A parcel robot's side door swings on two arms welded to an upright shaft. This post holds shaft, drive and rear latch. Datum: the shaft's axis and the floor's top; x to the rear, y outward.

- Shaft: 18 thick, with a 15 journal at the floor. Arms 30 wide and 6 thick, undersides at 132 and 386, sweep from straight forward outward through 135 degrees.
- Gearmotor, above the upper arm: M4 on a 58 circle at 0, -45, -90 and -135 degrees. Its clutch slips at 38 N m.
- Parallel link: 8 mm pivot at (-120.1, -49.7), level with the upper arm.
- Door stop: M6 at (43.0, 16.4).
- Latch: seat at y = 1.5; M5 screws at x = 33, heights 206 and 246.
- It joins the floor, the shelf's edge (y = -66, height 326) and a jamb at x = 153, whose top is at 396 from y = -66 to -16.

Dry place, 100 a year.

One folded piece can give the shaft's foot, the drive's head and the latch's seat, with few welds to pull them out of line. I use 3 mm 5052, laser-cut and bent. The bush seats in foot and head are reamed after bending, because the folds aren't exact enough for them.

The post is a channel 86 mm wide with ribs 30 deep. The front rib runs up to the head, and the rear one runs on into a tab 70 mm high for the latch.

A post alone would twist under the drive, so the head runs back to the jamb. The two stand about 180 mm apart and take 38 N m as a couple of some 210 N. The head's underside clears the upper arm by 1 mm.

The arms are already welded to the shaft when it goes in. A slot 32 mm wide, open outward, lets a 30 mm arm pass the head.

The part in build123d (millimetres):

```python
"""Door post, drawn in the robot's coordinates: the brief's datum, the shaft's axis at the floor's top, lies at (362, 248, 314)."""

import math
from functools import cache
from build123d import *

BODY_Z, SKIN = 314, 3.5
FLANK_Y = 310
SHEET = 3
JAMB_X = (-200, 515)
DOOR_LINER = 22
DOOR_PIVOT, LINK_L, LINK_ANGLE, LINK_SWING, LINK_PITCH, LINK_PITCH_ANGLE = (362, 248), 270, 180, 135, 130, 202.5  # arm and link stay 27 apart
ARM_T = 6
ARM_W = 30
ARM_TIP_W = 17
ARM_Z = (446, 700)
STOP_REACH = 42
POST_Y, POST_X, POST_HEAD_X, POST_RIB, POST_RIB_Z = 182, (290, 376), (228, 416), 30, (330, 660)
POST_TOP, POST_TIE = ARM_Z[1] + ARM_T + 1 + SHEET, 50  # the head is this wide where it meets the rear jamb
DOOR_WORM_PCD = 58
DOOR_WORM_ANGLE = -45
LATCH_TAPS = [(-20, 0), (20, 0)]
LATCH_GAP = 35
REAR_LATCH = (395, 540)


def sin(degrees):
    return math.sin(math.radians(degrees))


def cos(degrees):
    return math.cos(math.radians(degrees))


def tan(degrees):
    return math.tan(math.radians(degrees))


def polar(radius, angle, centre=(0, 0)):
    return centre[0] + radius * cos(angle), centre[1] + radius * sin(angle)


def circle_of(diameter, count, start=0):
    """Hole centres on a pitch circle."""
    return [polar(diameter / 2, start + 360 * k / count) for k in range(count)]


def oblong(x0, x1, y0, y1, radius=0):
    return [(x0, y0, radius), (x1, y0, radius), (x1, y1, radius), (x0, y1, radius)]


def outline(corners, plane=Plane.XY):
    """A face through corners (x, y) or (x, y, fillet radius)."""
    points, ends = [Vector(c[0], c[1]) for c in corners], []
    for k, (point, corner) in enumerate(zip(points, corners)):
        radius = corner[2] if len(corner) > 2 else 0
        back, on = (points[k - 1] - point).normalized(), (points[(k + 1) % len(points)] - point).normalized()
        half = back.get_angle(on) / 2
        middle = point + (back + on).normalized() * (radius / sin(half) - radius) if radius else None
        ends.append((point + back * (radius / tan(half)), middle, point + on * (radius / tan(half))))
    edges = []
    for (start, middle, end), (following, _, _) in zip(ends, ends[1:] + ends[:1]):
        if middle is not None:
            edges.append(Edge.make_three_point_arc(start, middle, end))
        if (following - end).length > 1e-4:
            edges.append(Edge.make_line(end, following))
    face = Face(Wire(edges))
    return plane * (face if face.normal_at().Z > 0 else -face)


def disc(diameter, at=(0, 0), plane=Plane.XY):
    return plane * Pos(*at) * Face(Wire.make_circle(diameter / 2))


def level(z):
    return Plane.XY.offset(z)


def side(y):
    """The x-z plane at y; it looks toward -y."""
    return Plane.XZ.offset(-y)


def across(x):
    """The y-z plane at x; it looks toward +x."""
    return Plane.YZ.offset(x)


def holes(plane, points, diameter, depth):
    """Flat-ended holes into the part, from a plane that looks out of it."""
    extrude([disc(diameter, p, plane) for p in points], amount=depth, dir=-plane.z_dir, mode=Mode.SUBTRACT)


def slot(length, width, at=(0, 0), angle=0, plane=Plane.XY):
    return plane * Pos(*at) * Rot(0, 0, angle) * outline(oblong(-length / 2, length / 2, -width / 2, width / 2, width / 2))


def bend_radius(thickness):
    return 4 if thickness >= 3 else 2


def bent(path, thickness, radii=None):
    """The section of a bent sheet that lies to the left of path."""
    points, near, far = [Vector(*p) for p in path], [], []
    for k, point in enumerate(points):
        a = (point - points[k - 1] if k else points[1] - point).normalized()
        b = (points[k + 1] - point).normalized() if k + 1 < len(points) else a
        shift = Vector(-a.Y - b.Y, a.X + b.X) * (thickness / (1 + a.dot(b)))
        inner = radii[k] if radii else bend_radius(thickness)
        turn = a.cross(b).Z
        own, other = (0, 0) if abs(turn) < 1e-9 else (inner + thickness, inner) if turn > 0 else (inner, inner + thickness)
        near.append((point.X, point.Y, own))
        far.append((point.X + shift.X, point.Y + shift.Y, other))
    return near + far[::-1]


def fold(path, thickness, plane, start, end):
    """Adds a length of bent sheet, from start to end along the plane's normal."""
    extrude(outline(bent(path, thickness), plane.offset(start)), amount=end - start, dir=plane.z_dir)


def turned_about(points, angle, centre=(0, 0)):
    """Points of a frame that is turned by angle and lies at centre."""
    return [(centre[0] + p[0] * cos(angle) - p[1] * sin(angle), centre[1] + p[0] * sin(angle) + p[1] * cos(angle), *p[2:]) for p in points]


CLEARANCE = {3: 3.4, 4: 4.5, 5: 5.5, 6: 6.6, 8: 9}
LINER_Y = FLANK_Y - SKIN - DOOR_LINER
DOOR_LATCH_Y = LINER_Y - LATCH_GAP
LINK_PIVOT = polar(LINK_PITCH, LINK_PITCH_ANGLE, DOOR_PIVOT)
DOOR_WORM_TAPS = circle_of(DOOR_WORM_PCD, 8, -90)[:4]
DOOR_MOTOR_HOLES = turned_about(DOOR_WORM_TAPS, DOOR_WORM_ANGLE, DOOR_PIVOT)
ARM_ENDS = (-14.5, LINK_L + 9)
ARM_AT_STOP = ARM_W - (ARM_W - ARM_TIP_W) * (STOP_REACH - ARM_ENDS[0]) / (ARM_ENDS[1] - ARM_ENDS[0])
DOOR_STOP = turned_about([(STOP_REACH, -ARM_AT_STOP / 2 - 5)], LINK_ANGLE - LINK_SWING, DOOR_PIVOT)[0]  # the head of an M6 screw stops the open door
PIN_BUSH, SHAFT_BUSH = 10, 17


@cache
def make_door_post():
    """A channel with a foot for the shaft, a head for drive and link, and a tab for the door's rear latch. The head runs on to the rear jamb, which takes the drive's torque with it."""
    (x, y), (x0, x1), back = DOOR_PIVOT, POST_X, SHEET + bend_radius(SHEET)
    (z0, z1), (latch_x, latch_z), foot = POST_RIB_Z, REAR_LATCH, (POST_X[0], DOOR_PIVOT[0] + 20)
    head, (front, rear), edge = (x0 + back, JAMB_X[1]), POST_HEAD_X, y + 33
    plan = [(front, POST_Y + back), (head[1], POST_Y + back), (head[1], POST_Y + POST_TIE), (rear, edge), (front, edge)]
    with BuildPart() as post:
        for (a, b), low, high in ((foot, BODY_Z + back, z0 - 4), ((x0 + back, x1 - back), z0 - 4, z1 + 4), (head, z1 + 4, POST_TOP - back)):
            extrude(outline(oblong(a, b, low, high), side(POST_Y)), amount=-SHEET)
        fold([(POST_Y, z0 - 4), (POST_Y, BODY_Z), (y + 20, BODY_Z)], SHEET, across(0), *foot)
        fold([(POST_Y + POST_TIE, POST_TOP), (POST_Y, POST_TOP), (POST_Y, z1 + 4)], SHEET, across(0), *head)
        extrude(outline(plan, level(POST_TOP)), amount=-SHEET)
        fold([(x0, POST_Y + POST_RIB), (x0, POST_Y), (x0 + 10, POST_Y)], SHEET, level(0), z0, POST_TOP - back - 4)
        fold([(x1 - 10, POST_Y), (x1, POST_Y), (x1, POST_Y + POST_RIB)], SHEET, level(0), z0, z1)
        fold([(x1, POST_Y + POST_RIB), (x1, DOOR_LATCH_Y - SHEET), (latch_x + 17, DOOR_LATCH_Y - SHEET)], SHEET, level(0), latch_z - 35, latch_z + 35)
        holes(side(DOOR_LATCH_Y - SHEET), turned_about(LATCH_TAPS, 90, REAR_LATCH), CLEARANCE[5], SHEET)
        holes(level(BODY_Z + SHEET), [DOOR_PIVOT], SHAFT_BUSH, SHEET)
        extrude(slot(72, ARM_W + 2, (x, y + 20), 90, level(POST_TOP)), amount=-SHEET, mode=Mode.SUBTRACT)
        for points, diameter in (([LINK_PIVOT], PIN_BUSH), (DOOR_MOTOR_HOLES, CLEARANCE[4]), ([DOOR_STOP], 6.1)):
            holes(level(POST_TOP), points, diameter, SHEET)
    return post.part


result = make_door_post()
```
